A bench vise swivels on a fixed base and is locked by pulling this hidden part up against the base from below. It is also the pivot. All heights are from the bench.

- Base: bore 134 mm through a lip whose underside is at 13 and top at 22. Below the lip is a recess of 144 mm. The lip's lower edge has a 1 mm chamfer.
- Vise foot: bored 134 mm from height 22 to 27, to be centred by this part.
- Two M10 screws from above, 57.5 mm either side of the axis, with their tips at height 5. Each pulls 3.5 kN in use and about 6 kN if its bar is forced.
- A bolt head and 24 mm washer hang below the foot, 21 mm from the axis and square to the line of the screws, down to height 17. They must stay clear.
- When slackened it sinks 0.3 mm and must not touch the bench.
- The grip must hold without grease. 4,000 a year.

Two diameters do the two jobs. A 143 mm flange, from height 2 to 13, presses on the lip. A 133.7 mm step runs up to 26, so it stands 4 mm in the foot with 0.3 mm of play there and in the base, and stops 1 mm short of the foot's roof. A 0.8 mm radius at the step's root stays inside the lip's chamfer.

The screws pull inside the circle where the lip pushes back, so the ring is twisted at each screw. The opening is therefore 123 mm across but has two flats 88 mm apart, which leave thick segments for the threads. There is 4.35 mm of iron outside each thread, and the screw fills 21 mm of it, two diameters. The open middle clears the bolt head.

Grey iron is enough for this. The ring is sand cast, turned on both sides, drilled and tapped in a jig, then left bare and dry so that it grips.

CAD program (CadQuery, mm):

```python
"""Clamp ring. Its flange clamps the base's lip; its step stands through the base into the body's foot, and is the swivel's pivot."""

import math
import cadquery as cq

DRAFT = 1.2
STOCK = 2
BORE_D = 134
LIP_Z = 13
STEP_R = 0.8
RING_D, RING_BORE, RING_FLATS, RING_Z, RING_PLAY = 143, 123, 88, (2, 26), 0.3
LOCK_Y = 57.5
LOCK_D = 10
CHAMFER = 1
LOCKS = [(0, -LOCK_Y), (0, LOCK_Y)]
CORNER_R = 10


def ring_opening():
    """The ring's opening, thickened at both screws; it widens upwards from the parting at the casting's underside."""
    bore, flat = RING_BORE / 2, RING_FLATS / 2
    # the rounded corners touch the flats at x, and the bore at (tx, ty)
    x = math.sqrt((bore - CORNER_R) ** 2 - (flat - CORNER_R) ** 2)
    tx, ty = (c * bore / (bore - CORNER_R) for c in (x, flat - CORNER_R))
    return (
        cq.Workplane("XY", origin=(0, 0, RING_Z[0] - STOCK))
        .moveTo(-x, flat)
        .lineTo(x, flat)
        .tangentArcPoint((tx, ty), relative=False)
        .threePointArc((bore, 0), (tx, -ty))
        .tangentArcPoint((x, -flat), relative=False)
        .lineTo(-x, -flat)
        .tangentArcPoint((-tx, -ty), relative=False)
        .threePointArc((-bore, 0), (-tx, ty))
        .tangentArcPoint((-x, flat), relative=False)
        .close()
        .extrude(RING_Z[1] - RING_Z[0] + 2 * STOCK, taper=-DRAFT)
    )


step, (low, top) = (BORE_D - RING_PLAY) / 2, RING_Z

# flange and step
ring = (
    cq.Workplane("XY", origin=(0, 0, low))
    .circle(RING_D / 2)
    .extrude(LIP_Z - low)
    .union(cq.Workplane("XY", origin=(0, 0, LIP_Z)).circle(step).extrude(top - LIP_Z))
)
ring = (
    ring.edges("%CIRCLE")
    .filter(lambda e: abs(e.Center().z - LIP_Z) < 0.01 and abs(e.radius() - step) < 0.01)
    .fillet(STEP_R)
)
ring = ring.faces(">Z").edges().chamfer(CHAMFER / 2)

# opening and lock screws
locks = cq.Workplane("XY").pushPoints(LOCKS).circle(LOCK_D / 2).extrude(top)
result = ring.cut(ring_opening()).cut(locks)
```
